In the nose of a model aircraft, this part holds the upright 4 mm steel shaft of the steered nose wheel, which turns 25° each way. Its datum is the shaft's axis at the part's mid-height: a flat bulkhead stands 16 mm aft, with four 3.4 mm holes 10.5 mm to each side and 8.5 mm above and below; a collar and arm fixed to the shaft, 6.5 mm tall together and 11.5 mm across, must turn at mid-height and pass the shaft's up and down loads into this part, while the arm reaches out sideways. The wheel's centre is 182 mm below, and a chock can push it rearward with 45 N. We build 300 a year.

The collar has to sit between two bearings, so the part is a plate with two lugs and a 7.0 mm gap. That leaves the collar and arm 0.25 mm above and below, and both lugs act as thrust faces.

Each lug is 10 mm tall, with centres 17 mm apart. The 45 N push then loads the lower lug with 45 x 191 / 17 = 505 N and pulls the upper one forward with 460 N. On a 4 mm shaft that is about 12.5 MPa of bearing pressure. Beside the bore, 59 mm² of nylon carries the pull at 8 MPa. The tight point is the plate between the upper lug and its screws: 230 x 5.5 / 28.6 = 44 MPa if the screw heads give no clamping, close to what PA12 stands, so it needs a proof load.

The plate is 30 x 28 x 3.5 mm, and the lugs are 10 mm wide so that M3 screw heads clear them. PA12 runs dry on steel. For 300 a year a mould with a core for the shaft isn't worth its cost, so the block is sintered, and both lugs are drilled 4.1 mm in one pass to keep them in line.

CAD program (CadQuery, mm):

```python
"""Nose block. Two lugs carry the steering shaft; the collar of the steering arm runs between them."""

import cadquery as cq

M3_CLEAR = 3.4
NOSE_FORMER_X = 68
COLLAR_BORE = 4.1
COLLAR_W = 5
STEER_X = 52
STEER_ARM_T = 1.52
LUG, LUG_D, BLOCK_HALF, BLOCK_T, BLOCK_SCREW = 10, 10, 15, 3.5, (10.5, 8.5)


def block_screws():
    return [(a * BLOCK_SCREW[0], b * BLOCK_SCREW[1]) for a in (-1, 1) for b in (-1, 1)]


LUG_GAP = (COLLAR_W + STEER_ARM_T) / 2 + 0.25

back = NOSE_FORMER_X - STEER_X
block = (
    cq.Workplane("YZ", origin=(back, 0, 0))
    .rect(2 * BLOCK_HALF, 2 * (LUG_GAP + LUG) + 1)
    .extrude(-BLOCK_T)
    .edges("|X")
    .fillet(3)
    .faces(">X")
    .workplane(origin=(back, 0, 0))
    .pushPoints(block_screws())
    .hole(M3_CLEAR)
)
for z in (LUG_GAP, -LUG_GAP - LUG):
    lug = (
        cq.Workplane("XY", origin=(0, 0, z))
        .moveTo(0, -LUG_D / 2)
        .lineTo(back, -LUG_D / 2)
        .lineTo(back, LUG_D / 2)
        .lineTo(0, LUG_D / 2)
        .threePointArc((-LUG_D / 2, 0), (0, -LUG_D / 2))
        .close()
        .extrude(LUG)
    )
    block = block.union(lug)
block = block.cut(cq.Workplane("XY").circle(COLLAR_BORE / 2).extrude(2 * LUG, both=True))

result = block
```
